Design the catch that keeps a plug-in power module in its bay and lets go when a thumb pushes it to the right with 5 to 20 N. From the module's outer left side, front face and underside, the 0.8 mm left wall has a window 11 mm long and 15.2 mm high, centred 20 mm back and 22 mm up, and two countersunk 2.6 mm holes 69 mm back at 16 and 28 mm height; the catch must stand 2 to 3 mm out of the wall, engage a bay edge 14.5 mm back, ride over that edge by itself going in, and hold a 150 N pull. The thumb grip sits 4 to 16 mm ahead of the face, reached through a gap from 39.1 to 41.0 mm height whose right end, 12.7 mm from the left side, limits the travel; 30,000 a year.

Spring, catch and release can be one piece, so I stamp it from 0.8 mm stainless 301 spring strip in a progressive die and tumble it.

The leaf is 24 mm wide and riveted flat to the wall, bending from about 66 mm back. With I = 24 × 0.8³ / 12 = 1.02 mm⁴, moving the tooth 2.5 mm takes about 6 N at the grip, or about 10 N with the 1.5° set that presses the leaf to the wall. The 150 N pull is still to be tested.

The tooth is two wings, bent out at 45° from the upper and lower edges of a window in the leaf. Their rear edges slant and form the ramp. Their front edges are square, 15 mm back, and run unbroken through the wall, so thin bay sheet cannot slip under them. Bends have a 3.2 mm inside radius, four times the thickness, as hard strip needs.

In front, a riser turns into a flat tongue at 39.6 to 40.4 mm height, clear in the gap. A 2 mm hole in it keys the grip.

The model, in OpenSCAD:

```openscad
// Latch. x = 0 is the module's middle, so its outer left side lies at x = -53; y runs back from the front face, z up from the underside.

$fn = 96;
eps = 0.01;

T = 0.8; // sheet
FAN = 40;
FAN_PLAY = 0.1;
PLAY = 0.2;
GAP = 0.4;
RELIEF = 1.5;
W = 106;
H = FAN + 2 * (FAN_PLAY + T); // the fan fills the height; the case passes the 42 inside a 1U server
SIDE = W / 2 - T;
ROOF = H - T;
LEAF_T = 0.8;
LEAF_R = 3.2;
LEAF_Y = [7, 77];
LEAF_Z = [10, 34];
LEAF_ROOT = 66;
RISER_Y = 15.5;
TONGUE_X = [-53, -46.7];
TONGUE_Z = ROOF - GAP - PLAY;
TOOTH_Y = [15, 25];
TOOTH_W = 15.2;
TOOTH_Z = (LEAF_Z[0] + LEAF_Z[1]) / 2;
// the tooth is two wings that stand 2.5 out of the wall
WING_ROOT = 2.1;
WING_L = 4.8;
WING_ANGLE = 45;
WING_LAND = 1.5;
RIVET_D = 2.5;
RIVETS = [for (z = [-6, 6]) [LEAF_ROOT + 3, TOOTH_Z + z]];
TAB_Y = [-16.3, -4];

// Unit vector to the right of the way from a to b.
function right_of(a, b) = let (d = (b - a) / norm(b - a)) [d[1], -d[0]];

// A sheet with one bend to the right, from the corners of its middle line in XZ, between front and rear.
module folded(start, corner, end, front, rear, t = LEAF_T, r = LEAF_R) {
    m = right_of(start, corner);
    n = right_of(corner, end);
    centre = corner + (m + n) / (1 + m * n) * (r + t / 2);
    turn = acos(m * n);
    steps = ceil($fn * turn / 360);
    arc = [for (i = [0 : steps])
        let (a = atan2(m[1], m[0]) - turn * i / steps) [cos(a), sin(a)]];

    translate([0, rear, 0])
        rotate([90, 0, 0])
            linear_extrude(rear - front)
                polygon(concat(
                    [start + m * t / 2],
                    [for (v = arc) centre - r * v],
                    [end + n * t / 2, end - n * t / 2],
                    [for (i = [steps : -1 : 0]) centre - (r + t) * arc[i]],
                    [start - m * t / 2]
                ));
}

// The upper wing, from its root. Its slanted edge is the ramp going in; its square edge runs unbroken through the wall and holds.
module tooth_wing() {
    front = TOOTH_Y[0];
    rear = TOOTH_Y[1];
    way = [-sin(WING_ANGLE), -cos(WING_ANGLE)];
    bend = (LEAF_R + LEAF_T / 2) * tan(WING_ANGLE / 2) + 0.05;

    difference() {
        folded([0, eps], [0, -WING_ROOT], [0, -WING_ROOT] + WING_L * way, front, rear);

        // ramp
        translate([0, 0, -WING_ROOT])
            rotate([0, 90 + WING_ANGLE, 0])
                linear_extrude(2 * LEAF_T, center = true)
                    polygon([
                        [bend, rear], [WING_L, front + WING_LAND], [WING_L + 1, front + WING_LAND],
                        [WING_L + 1, rear + 1], [bend, rear + 1]
                    ]);
    }
}

x = -SIDE + LEAF_T / 2;
z = TONGUE_Z - LEAF_T / 2;
left = TONGUE_X[0];
right = TONGUE_X[1];
tangent = -SIDE + LEAF_T + LEAF_R;
inner = TONGUE_X[1] + 4.7;
notch = LEAF_Y[0] - RELIEF;

module leaf() {
    translate([-SIDE, 0, 0])
        rotate([90, 0, 90])
            linear_extrude(LEAF_T)
                difference() {
                    translate([LEAF_Y[0], LEAF_Z[0]])
                        square([LEAF_Y[1] - LEAF_Y[0], LEAF_Z[1] - LEAF_Z[0]]);
                    translate([(TOOTH_Y[0] + TOOTH_Y[1]) / 2, TOOTH_Z])
                        square([TOOTH_Y[1] - TOOTH_Y[0] + 2, TOOTH_W], center = true);
                    for (p = RIVETS)
                        translate(p) circle(RIVET_D / 2 + 0.05);
                }
}

module riser() {
    folded([x, LEAF_Z[1] - eps], [x, z], [inner, z], LEAF_Y[0], RISER_Y);
}

// tongue, keyed into the thumb tab
module tongue() {
    translate([0, 0, TONGUE_Z - LEAF_T])
        linear_extrude(LEAF_T)
            difference() {
                polygon([
                    [inner, LEAF_Y[0]], [inner, LEAF_Y[0] + eps], [tangent + 0.4, LEAF_Y[0] + eps],
                    [tangent + 0.4, notch], [-SIDE + 1, notch], [-SIDE + 1, -0.4], [left, -0.4],
                    [left, TAB_Y[1]], [left + 0.6, TAB_Y[1]], [left + 0.6, TAB_Y[0] + 1.5],
                    [right - 1, TAB_Y[0] + 1.5], [right - 1, TAB_Y[1]],
                    [right, TAB_Y[1]], [right, 2]
                ]);
                translate([(left + right) / 2 - 0.2, (TAB_Y[0] + TAB_Y[1]) / 2])
                    circle(1);
            }
}

union() {
    leaf();
    translate([x, 0, TOOTH_Z])
        for (side = [0, 1])
            mirror([0, 0, side])
                translate([0, 0, TOOTH_W / 2])
                    tooth_wing();
    riser();
    tongue();
}
```
